- The fingers pull this handle to close a toggle clamp, and it carries the toggle's force between two pins.
- Datum: the link's pin. The palm-side handle lies toward +x, the jaws toward +y.
- Link: 3.42 mm thick, on a 5 mm pin at (0, 0). A nose 9.5 mm from the pin must meet the handle after about 50° of opening.
- Jaw: 6.2 mm thick, on a 5 mm pin at (-9.5, 19).
- Release lever: a channel 7.8 mm wide on a 3.5 mm pin at (-3.5, -34.5). It reaches 26 mm above its pin, where its last 6.5 mm taper to a width of 4.7 mm, and 49 mm below. It lies inside the handle, but its lower end stands out toward +x, where its edges splay to a width of about 9.5 mm; when pressed, they still stand about 3 mm out of the handle. It swings 9.7° between stops on the handle.
- The pins' set ends are 4.2, 4.2 and 2.7 mm.
- Loads: 4.5 kN at the link and jaw pins; 250 N from the hand, centred about 50 mm below the link.
- Gripped bare-handed in damp workshops.
- 100,000 a year.

Three neighbours of different thickness share one handle, so its width follows them. It is a round-backed channel, pressed from 1.52 mm C45 and hardened.

In the hand it is 11.1 mm wide with a 5 mm back radius, which is comfortable and leaves the lever 0.27 mm of side play. It narrows to 6.8 mm at the link, with 0.3 mm of play, so the link can't lean. The cheeks then step out to 9.7 mm and straddle the jaw with 0.5 mm. The back stops short of the jaw and only the cheeks go on.

The sheet's thickness is settled at the pins: 2250 N on a 4.2 mm set end gives 2250 / (4.2 × 1.52) = 350 MPa, which needs hardened steel. The holes are 5.1 mm in front and 4.3 mm behind, to take shouldered rivets; the lever's are 3.6 and 2.8 mm. The floor near the link's pin also serves as the opening stop, so no separate piece is needed.

Edges left as pressed would cut bare fingers, so the handle is tumbled before hardening until they have a radius of 0.3 mm. The stones are too large to enter the pins' holes, so the pins keep their bearing. Bare C45 would rust in the damp, so the hardened handle gets 10 µm of nickel. This takes up to 0.02 mm from each hole and each side play, and leaves at least 0.08 mm in the holes, 0.25 mm at the lever, 0.28 mm at the link and 0.48 mm at the jaw.

CAD program (CadQuery, mm):

```python
"""Moving handle. The link's pin, the brief's datum, is at C here; the axes run the same way."""

from math import asin, atan2, cos, degrees, dist, radians, sin
import cadquery as cq


def polar(origin, radius, angle):
    return origin[0] + radius * cos(radians(angle)), origin[1] + radius * sin(radians(angle))


def bearing(a, b):
    return degrees(atan2(b[1] - a[1], b[0] - a[0]))


B = (-27, 86.5)                     # moving handle on the jaw
C = (-17.5, 67.5)                   # link in the moving handle, 0.6 past the line from B to the link's other end
E = (-21, 33)                       # release lever in the moving handle
PIVOT, SMALL_PIVOT = (5, 4.2), (3.5, 2.7)               # shank and tenon
HOLE_PLAY = 0.1
JAW_T = 6.2
ROOT_T = 6.4
FIXED_T = 2.28
CHANNEL = ROOT_T + 0.15
HANDLE_W = CHANNEL + 2 * FIXED_T                        # of both handles
MOVING_T = 1.52
LINK_T = 3.42
LINK_PLAY, JAW_PLAY = 0.3, 0.5                          # sideways in the moving handle
WAIST_W, CHEEK_W = LINK_T + LINK_PLAY + 2 * MOVING_T, JAW_T + JAW_PLAY + 2 * MOVING_T
BACK_END = 80                                           # only the handle's cheeks go on from here
MOVING_SIDE = [(-35, -14.7, 0), (-29.9, -9.7, 4.9), (0, 9, -25), (-30.2, 36, 14), (3.9, 39, -20), (-26, 64.5, 14), (*B, 5.1), (-30.9, 80.6, -1.2), (-35, 77.3, 0)]
MOVING_ROWS = [(-29, -18, HANDLE_W, 5, 0), (-29.6, -10, HANDLE_W, 5, 0), (-30.2, -2, HANDLE_W, 5, 0), (-30.7, 6, HANDLE_W, 5, 0), (-30.9, 14, HANDLE_W, 5, 0),
               (-30.5, 22, HANDLE_W, 5, 0), (-29.7, 30, HANDLE_W, 4.7, 0), (-28.7, 38, HANDLE_W, 4.2, 0), (-28.2, 42, HANDLE_W, 4.1, 0), (-27.7, 46, HANDLE_W, 4.1, 0),
               (-27.2, 50, HANDLE_W, 4.1, 0), (-26.7, 54, 10.7, 4, 0), (-26.4, 58, 9, 3.6, 0), (-26.7, 62, 7.1, 3.2, 0), (-27.5, 66, WAIST_W, 3.2, 0),
               (-28.8, 70, WAIST_W, 3.2, 0), (-30.2, 74, WAIST_W, 3.2, 0), (-31.2, 77, WAIST_W, 3.2, 0)]
CHEEK_ROWS = [MOVING_ROWS[-1], (-32.1, 79.5, CHEEK_W, 3.2, 0), (-37.5, 95, CHEEK_W, 3.2, 0)]       # the step's bends run along X, as the punch moves


def outline(plane, circles, inset=0):
    """A closed wire of arcs of the circles and the tangents between them."""
    circles = [((x, y), r - inset) for x, y, r in circles]
    pairs = list(zip(circles, circles[1:] + circles[:1]))
    ways = [bearing(a, b) - degrees(asin((rb - ra) / dist(a, b))) for (a, ra), (b, rb) in pairs]
    rim = plane.moveTo(*polar(*circles[0], ways[-1] - 90))
    for ((a, ra), (b, rb)), before, way in zip(pairs, ways[-1:] + ways, ways):
        if ra:
            turn = (way - before) % (360 if ra > 0 else -360)
            rim = rim.threePointArc(polar(a, ra, before - 90 + turn / 2), polar(a, ra, way - 90))
        rim = rim.lineTo(*polar(b, rb, way - 90))
    return rim.close()


def gutter(rows, inset=0, ruled=False):
    """A form with a rounded back that is open toward +X, or what lies inset inside it."""
    sections = []
    for x, y, width, radius, splay in rows:
        near = (x + radius, width / 2 - radius)
        far = polar(near, 25, splay)
        corners = [(u, side * z, radius) for (u, z), side in ((near, -1), (far, -1), (far, 1), (near, 1))]
        sections.append(outline(cq.Workplane("XZ", origin=(0, y, 0)), corners, inset).val())
    return cq.Workplane(obj=cq.Solid.makeLoft(sections, ruled))


def fork_holes(points, pivot):
    """The holes of a fork for its rivets: the shank's in the front wall, the tenon's in the rear one."""
    shank, tenon = [
        cq.Workplane("XY").pushPoints(points).circle((d + HOLE_PLAY) / 2).extrude(side * 10)
        for d, side in zip(pivot, (1, -1))
    ]
    return shank.union(tenon)


def moving_form(inset=0):
    return gutter(MOVING_ROWS, inset).union(gutter(CHEEK_ROWS, inset, ruled=True))


# Drawn as pressed: tumbling then rounds the edges to 0.3, and nickel adds up to 0.01 to each face.
handle = (
    moving_form()
    .cut(moving_form(MOVING_T))
    .intersect(outline(cq.Workplane("XY"), MOVING_SIDE).extrude(15, both=True))
    .cut(
        cq.Workplane("XY", origin=(B[0], BACK_END, 0))
        .box(30, 30, JAW_T + JAW_PLAY, centered=(True, False, True))
    )
    .cut(fork_holes([B, C], PIVOT))
    .cut(fork_holes([E], SMALL_PIVOT))
)

result = handle
```
